Where a wheel post meets the sill above it, the joint needs stiffening against sideways driving. Please design the stiffener; four go round each post, 320 a year in all.

Take the sill web's outer face and the top of the post's cap plate as datums. The cap reaches 65 mm out from the web. The sill's bottom cover lies on the cap and stands out 10 mm from the web, 10 mm thick, with a weld along it. The top cover's underside is 440 mm up, and its lip also stands out 10 mm, with a weld in the corner under it. Each stiffener stands in line with a cross wall of the post, 10 mm thick; the post's side lies 10 mm out from the web. When the wheels push sideways at their peak, each one carries about 36 kN up or down between cap and web. The joint is outdoors and painted.

Sideways push tries to rock the cap against the sill, so the stiffener has to carry force from the cap into the web. A flat plate on edge does that. It is laser-cut from 10 mm S355, as thick as the post's cross wall that it lines up with, and the cap carries the force the short way out to its foot.

The foot reaches 60 mm out and stops 5 mm short of the cap's edge to leave room for the weld. The inner bottom corner is cut off 22 mm each way, which clears the bottom cover's lip and its weld. That leaves 38 mm of foot: 36 kN / (38 × 10 mm²) = 95 MPa.

The plate runs 425 mm up the web, so the force passes into it over a long weld. It tapers from 60 to 25 mm because less force is left towards the top. The foot's outer edge stays upright for 30 mm, so the taper doesn't end in a thin point at the weld.

It stops 15 mm below the top cover. A plate of the full 440 mm doesn't fit there: its square inner corner runs into the weld under the top cover's lip, by that weld's whole leg of some 6 mm, and it has no play to slide in between cap and lip. At 425 mm the plate clears that weld by some 9 mm, and still has 425 − 22 = 403 mm of weld on the web.

The part in OpenSCAD (millimetres):

```openscad
// Sill rib.

$fn = 96;

EDGE_BREAK = 0.3;  // on plate edges that stay open to the hand
COVER_T = 10;
GUSSET_NOSE = 15;
SILL_W = 440;
SILL_H = 450;
SILL_LIP = 10;
POST_T = 10;
POST_CAP = [570, 900];

w = (POST_CAP[0] - SILL_W) / 2 - 5;
snipe = SILL_LIP + COVER_T + 2;
top = SILL_H - COVER_T - GUSSET_NOSE;  // ends clear of the weld under the top cover's lip

module outline() {
    polygon([
        [snipe, 0],
        [w, 0],
        [w, 2 * GUSSET_NOSE],
        [SILL_LIP + GUSSET_NOSE, top],
        [0, top],
        [0, snipe]
    ]);
}

// A convex plate, centred on z = 0, with its outline chamfered on both faces.
module plate(thickness, edge_break) {
    hull() {
        linear_extrude(height = thickness - 2 * edge_break, center = true)
            children();
        linear_extrude(height = thickness, center = true)
            offset(delta = -edge_break)
                children();
    }
}

plate(POST_T, EDGE_BREAK)
    outline();
```
